Needed 150 times a year, this panel closes an opening 640 mm wide and 350 mm high in the front of a paint booth's frame and carries the operator's controls: a touchscreen with a 203 x 145 mm bezel for a 192 x 138 mm cut-out, three 22 mm devices (start, stop and a mushroom emergency stop) and five 19 mm buttons. Measured from the opening's centre, M5 threads in the frame lie at 305 mm to each side and 160 mm up and down, and plain supports touch the panel's back 160 mm down at -188, 0 and 188 mm across, and 160 mm up in the middle. It is wiped with solvent, and a fist may strike the emergency stop with 100 N.

Solvent and wiping rule out a painted face, so I use bare 304, cut flat by laser with every opening in the same pass. The sheet is 638 x 348 mm, which leaves a 1 mm gap all round, with four 5.5 mm holes for the M5 screws.

The blow on the emergency stop sets the thickness. At 1.5 mm the sheet is 3.4 times as stiff as at 1 mm, since stiffness goes with the cube. I also put the stop and the red button at 188 mm to each side, straight above the supports behind the lower edge, so the push has a short way to the frame.

The screen sits 37 mm above the centre. The eight buttons lie below it on a shallow arc, the middle six about 50 mm apart, so that a gloved finger finds one at a time. Their holes have 0.3 mm of play, 22.3 and 19.3 mm.

Bare steel alone would leave the emergency stop's red head without the yellow background that ISO 13850 asks for. So I put a disc of yellow nylon, 60 mm across with a 22.3 mm hole, under its collar; it clears the screen and the next button. The nylon is coloured right through, so wiping doesn't take the yellow off.

The model, in CadQuery:

```python
"""Control panel. Places are given across from the middle and up from the floor; the solid's origin is the opening's centre, 1382 mm up, on the panel's back."""

import cadquery as cq

WIDTH = 720
HEIGHT = 1600
PROFILE = 40
CAP_T = 3
HALF = PROFILE / 2
SPAN_X = WIDTH - 2 * PROFILE
CEILING_Z = 1187
TOP_Z = HEIGHT - CAP_T - HALF
PANEL_GAP = 1
PANEL_SCREW = 15
CONTROL_T, SCREEN_Z, SCREEN_CUTOUT = 1.5, 1419, (192, 138)
RED_AT, GREEN_AT, STOP_AT = (-188, 1301), (-26, 1269), (188, 1301)  # the stop's collar holds a yellow disc, 60 across
SMALL_BUTTONS = [(-128, 1280), (-77, 1273), (26, 1269), (77, 1273), (128, 1280)]
BIG_BUTTON, SMALL_BUTTON, BUTTON_PLAY = 22, 19, 0.3  # 22.3 is the IEC 60947-5-1 hole; the 19 mm buttons get the same play
CLEARANCE = {3: 3.4, 4: 4.5, 5: 5.5, 6: 6.6, 8: 8.5, 12: 13}
BOTH = (-1, 1)


def corner_screws(span, low, high):
    return [(side * (span / 2 - PANEL_SCREW), z) for z in (low + HALF + PANEL_SCREW, high - HALF - PANEL_SCREW) for side in BOTH]


def panel(span, low, high, t, rounds=(), windows=()):
    """A flush panel between the rails at two levels, with round holes (diameter, places) and windows (size, place)."""
    part = (
        cq.Workplane("XY")
        .box(span - 2 * PANEL_GAP, high - low - PROFILE - 2 * PANEL_GAP, t, centered=(True, True, False))
        .edges("|Z")
        .fillet(1)
    )
    floor = (0, -(low + high) / 2, 0)
    for d, places in ((CLEARANCE[5], corner_screws(span, low, high)), *rounds):
        part = part.cut(cq.Workplane("XY", origin=floor).pushPoints(places).circle(d / 2).extrude(t))
    for size, place in windows:
        part = part.cut(cq.Workplane("XY", origin=floor).moveTo(*place).rect(*size).extrude(t).edges("|Z").fillet(1))
    return part


buttons = [(BIG_BUTTON + BUTTON_PLAY, [RED_AT, GREEN_AT, STOP_AT]), (SMALL_BUTTON + BUTTON_PLAY, SMALL_BUTTONS)]

result = panel(SPAN_X, CEILING_Z, TOP_Z, CONTROL_T, buttons, [(SCREEN_CUTOUT, (0, SCREEN_Z))])
```
